This is the floor of a 10 kg battery pack for indoor use; it carries three 2.1 kg blocks on a closed surface at z 6 (mm; x from the centre plane, y from the pack's face, z from the table), between y 22 and 400, inside a cover with inner faces at x ±69.7. It is joined to the front plate and front stop at x ±51.5 and ±61.5, y 33; the partition at x ±50, y 207.4, and on side seats at x ±66.6, y 207.4, z 16.5; two cheeks at x ±41.8, y 224.1 and 287.1; the rear stop at x ±16, y 368.5; an earth lead at x -50, y 310; the rear panel at x 0 and ±50, y 391; and six M3 cover screws at y 31, 220 and 391, z 19. Push-in feet, 6 mm necks with heads up to z 5.8, sit at x ±46, y 72 and 350; transport brings 214 N forward on the front stop and 107 N rearward on the rear one, and 3,000 are needed a year.

Everything stands on this piece, so it should be one plain channel: 1.0 mm galvanised sheet, laser cut and bent twice. The zinc protects it without paint and lets the earth lead touch metal.

The flanges rise to z 25. They stiffen the floor and give the six cover screws a wall for clinch nuts. At 139.2 mm across, the channel leaves 0.1 mm a side for the cover's coat.

Four dimples, 1.5 mm deep, drop the feet's seats to z 3.5. That keeps the feet's heads under the floor, where they can't press on a block. Two cups, pressed 2 mm inward, form the partition's side seats at x ±66.6; a rivet head 1 mm high then lies inside the flange line, clear of the cover. The rest is round holes for rivets, screws and studs, all cut in the flat. The flanges' free corners are rounded to R3 for hands and leads.

CAD program (CadQuery, mm):

```python
"""Base. Channel with four foot dimples and two rivet cups; its floor is shut under the blocks."""

import cadquery as cq

WIDTH = 145
HEIGHT = 216
DEPTH = 400
BEZEL_H = 213
BEZEL_D = 25
LIP = 3
SHEET, COVER_T, BRACKET_T, BEND_R = 1.0, 0.8, 1.2, 1.0
CORNER_R = 3  # free corners that hands and leads meet
SCREW_IN = 9
CLINCH_HOLE, STUD_HOLE = {3: 4.2, 4: 5.4}, 4  # for self-clinching nuts and M4 studs
CLEAR = {3: 3.4, 4: 4.5, 5: 5.5}  # ISO 273 medium
RIVET_HOLE = 3.3
CASE_INSET = 2  # the cover lies this far inside the bezel's rim
FRONT_Y = BEZEL_D - LIP
MID_Y = (FRONT_Y + DEPTH) / 2
COVER_X = WIDTH / 2 - CASE_INSET
COAT = 0.1  # room for the powder coat inside the cover
FRAME_X = COVER_X - COVER_T - COAT
BASE_Z = HEIGHT - BEZEL_H + CASE_INSET
FLOOR_Z = BASE_Z + SHEET
BASE_TOP = BASE_Z + 20
FRONT_RIVET_XS = (51.5, 61.5)
COVER_SCREW_ZS, COVER_SCREW_Y = (19, 180), 220  # the middle screw stands just behind the partition
PANEL_SCREW_XS = (-50, 0, 50)
FOOT_X, FOOT_SPAN = 46, 278
DIMPLE_D, DIMPLE_H = 20, 1.5
FOOT_HOLE = 6
FOOT_H = BASE_Z - DIMPLE_H
BLOCK_L = 151
BLOCK_W = 65
GAP = 3.4
FILM = 0.5
BAY_Y = 44  # face of the front stop
BAY_PLAY = 0.8
PAIR_Y = BAY_Y + FILM
PARTITION_Y = PAIR_Y + BLOCK_L + GAP
PARTITION_BACK = PARTITION_Y + BRACKET_T
STOP_Y = PARTITION_BACK + GAP + BLOCK_L
GUIDE_X = BLOCK_W / 2 + BAY_PLAY  # faces beside the rear block
CUP_D = 8
CUP_H = 2
EAR_X = FRAME_X - SHEET - CUP_H
EAR_Z = 16.5
PARTITION_RIVET_X = 50
HOLE_IN = 8.5  # from the outer face of partition or cheek to the holes in its flanges
CHEEK_X, CHEEK_Y = GUIDE_X + HOLE_IN, PARTITION_BACK + CUP_H  # line of its screws and rivets, and its front face
CHEEK_RIVET_YS = (22, 85)
STOP_STUD_X = 16
STOP_STUD_IN = 14
EARTH_X = -50
EARTH_STUD_Y = 310
SIDES = (-1, 1)
DOWN = (0, 0, -1)


def trough(half_width, bottom, r):
    """A block as long as the base, up to its top, with rounded lower edges."""
    return (
        cq.Workplane("XY", origin=(0, MID_Y, bottom))
        .box(2 * half_width, DEPTH - FRONT_Y, BASE_TOP - bottom, centered=(True, True, False))
        .edges("|Y and <Z")
        .fillet(r)
    )


def pierce(plane, points, d, reach):
    """Round pins that cut the holes at these points of the plane."""
    return cq.Workplane(plane).pushPoints(points).circle(d / 2).extrude(reach, both=True)


def dimple(body, face, way, d, high, t=SHEET):
    """Round emboss whose flat outer face lies at this place; the sheet lies high behind it, that way."""
    way = cq.Vector(*way)
    cone = cq.Solid.makeCone(d / 2, d / 2 + high, high, cq.Vector(*face), way)
    return body.union(cq.Workplane(obj=cone)).cut(cq.Workplane(obj=cone.translate(way * t)))


END_YS = (FRONT_Y + SCREW_IN, DEPTH - SCREW_IN)

# holes in the floor, as (x, y)
FRONT_RIVETS = [(s * x, (FRONT_Y + BAY_Y) / 2) for s in SIDES for x in FRONT_RIVET_XS]
PARTITION_RIVETS = [(s * PARTITION_RIVET_X, PARTITION_Y + HOLE_IN) for s in SIDES]
CHEEK_RIVETS = [(s * CHEEK_X, CHEEK_Y + y) for s in SIDES for y in CHEEK_RIVET_YS]
PANEL_SCREWS = [(x, END_YS[1]) for x in PANEL_SCREW_XS]
STOP_STUDS = [(s * STOP_STUD_X, STOP_Y + STOP_STUD_IN) for s in SIDES]
FEET = [(s * FOOT_X, MID_Y + e * FOOT_SPAN / 2) for s in SIDES for e in SIDES]
EARTH_FLOOR = (EARTH_X, EARTH_STUD_Y)

# holes through both walls, as (y, z)
EAR_RIVET = (PARTITION_Y + HOLE_IN, EAR_Z)
BASE_NUTS = [(y, COVER_SCREW_ZS[0]) for y in (END_YS[0], COVER_SCREW_Y, END_YS[1])]

base = (
    trough(FRAME_X, BASE_Z, BEND_R + SHEET)
    .cut(trough(FRAME_X - SHEET, FLOOR_Z, BEND_R))
    .edges("|X and >Z")
    .fillet(CORNER_R)
)

for x, y in FEET:
    base = dimple(base, (x, y, FOOT_H), (0, 0, 1), DIMPLE_D, DIMPLE_H)
for s in SIDES:
    base = dimple(base, (s * EAR_X, *EAR_RIVET), (s, 0, 0), CUP_D, CUP_H)

base = (
    base.cut(pierce("XY", FEET, FOOT_HOLE, 2 * FLOOR_Z))
    .cut(pierce("YZ", BASE_NUTS, CLINCH_HOLE[3], WIDTH / 2))
    .cut(pierce("XY", FRONT_RIVETS + PARTITION_RIVETS + CHEEK_RIVETS, RIVET_HOLE, 2 * FLOOR_Z))
    .cut(pierce("YZ", [EAR_RIVET], RIVET_HOLE, WIDTH / 2))
    .cut(pierce("XY", PANEL_SCREWS, CLEAR[3], 2 * FLOOR_Z))
    .cut(pierce("XY", [EARTH_FLOOR, *STOP_STUDS], STUD_HOLE, 2 * FLOOR_Z))
)

result = base
```
